This piece joins a soft silicone suction cup to a gripper plate and passes the air between them. Take the cup's top face as z = 0, plate side up.

- Plate: face at z = 4.0, M5 x 0.8 port, 4 mm of full thread.
- Washer against that face: nylon, 7 mm outside, 4.7 mm bore, 0.5 mm thick. It is pressed over the thread and must then stay on.
- Cup: 2.0 mm socket down to z = -2.2, its mouth opened to 2.6 mm, then a 2.8 mm throat. Stay above z = -4.5. The lip is at z = -7.

Loads are a 6 N pull on the cup, 3.4 N sideways at the lip, and 0.5 N m from a 7 mm spanner. The cup must come off by hand. The cell is dry, and air needs 1.2 mm clear. The limit is 0.6 g. We need 50,000 a year, made without a second clamping.

The spanner size suggests the stock: 7 mm hexagon bar, turned in one chucking and parted off. 6061-T6 keeps the piece near 0.56 g; brass would weigh about 1.8 g.

The hexagon is 3.5 mm high, which leaves 0.5 mm for the washer. The stud above it is 4 mm long, so 3.5 mm enters the port. At its foot an undercut of 3.9 mm diameter lets the threading insert run out and gives the washer a place to sit, held by the 5 mm crests.

Below the hexagon, a 2.4 mm stem stretches the socket by 20% to seal. A 3.2 mm head catches under the socket's step and takes the pull; its taper to 2.2 mm enters the 2.6 mm mouth freely. The barb ends at z = -3.5.

The bore is 1.4 mm, which leaves a 0.5 mm wall in the stem. The side load gives 3.4 N x 7 mm / 1.2 mm³ = 20 MPa there, far below yield.

The model, in build123d:

```python
"""Fitting. Stud, hexagon and barb in one, bored through. The hexagon's underside is z = 0."""

from math import ceil, cos, radians, tan
from build123d import *

THREAD_D = 5.0
PITCH = 0.8
THREAD_ANGLE = 60
ROOT_D = 4.0
ROOT_FLAT = 0.15
STUD_L = 4.0
STUD_CHAMFER = 0.55  # to just under the root
GROOVE_END = 0.7  # above the hexagon: a stock threading insert stays 0.1 off the sealing face
UNDERCUT_D = 3.9  # under the root, so that the insert ends in air and the stud goes fully home
UNDERCUT_W = 0.8  # one pitch at its floor; its upper side slopes like a flank of the thread
HEX_AF = 7.0
HEX_H = 3.5
HEX_CHAMFER_ANGLE = 20  # lower corners only
BORE_D = 1.4
SINK_D = 1.9
BARB_L = 3.5
STEM_D = 2.4
HEAD_D = 3.2
HEAD_L = 1.3
HEAD_LAND = 0.3
HEAD_EDGE_R = 0.1  # spares the rubber
TIP_D = 2.2
STEM_L = BARB_L - HEAD_L
STUD_TOP = HEX_H + STUD_L
HEX_CORNER_R = HEX_AF / 2 / cos(radians(30))
FLANK = tan(radians(THREAD_ANGLE / 2))


def corner(section, r, z):
    """The corner of a round piece's section at radius r and height z."""
    return section.vertices().sort_by_distance((r, z, 0))[0]


def groove_turn():
    """One turn of the thread's groove, rising from z = 0 on +x."""
    outer = THREAD_D / 2 + PITCH / 20  # breaks through the crest
    mouth = ROOT_FLAT + 2 * (outer - ROOT_D / 2) * FLANK
    with BuildPart() as groove:
        with BuildLine() as path:
            Helix(PITCH, PITCH, ROOT_D / 2)
        with BuildSketch(Plane.XZ):
            Polygon((ROOT_D / 2, -ROOT_FLAT / 2), (outer, -mouth / 2), (outer, mouth / 2), (ROOT_D / 2, ROOT_FLAT / 2), align=None)
        sweep(path=path.line, is_frenet=True)
    return groove.part


corner_rise = (HEX_CORNER_R - HEX_AF / 2) * tan(radians(HEX_CHAMFER_ANGLE))
undercut_top = HEX_H + UNDERCUT_W
groove = groove_turn()
with BuildPart() as fitting:
    # Turned outline
    with BuildSketch(Plane.XZ) as section:
        Polygon((0, -BARB_L), (TIP_D / 2, -BARB_L), (HEAD_D / 2, -STEM_L - HEAD_LAND), (HEAD_D / 2, -STEM_L),
                (STEM_D / 2, -STEM_L), (STEM_D / 2, 0),
                (HEX_AF / 2, 0), (HEX_CORNER_R, corner_rise), (HEX_CORNER_R, HEX_H),
                (UNDERCUT_D / 2, HEX_H), (UNDERCUT_D / 2, undercut_top),
                (THREAD_D / 2, undercut_top + (THREAD_D - UNDERCUT_D) / 2 * FLANK),
                (THREAD_D / 2, STUD_TOP - STUD_CHAMFER), (THREAD_D / 2 - STUD_CHAMFER, STUD_TOP), (0, STUD_TOP),
                align=None)
        fillet(corner(section, HEAD_D / 2, -STEM_L), HEAD_EDGE_R)
    revolve(axis=Axis.Z)
    # Spanner flats
    with BuildSketch(Plane.XY.offset(-BARB_L)):
        RegularPolygon(HEX_AF / 2, 6, major_radius=False)
    extrude(amount=BARB_L + STUD_TOP, mode=Mode.INTERSECT)
    # Air bore, countersunk in the stud
    with Locations((0, 0, STUD_TOP)):
        CounterSinkHole(BORE_D / 2, SINK_D / 2, counter_sink_angle=90)
    # Thread
    for k in range(ceil(STUD_L / PITCH)):
        with Locations((0, 0, HEX_H + GROOVE_END + k * PITCH)):
            add(groove, mode=Mode.SUBTRACT)

result = fitting.part
```
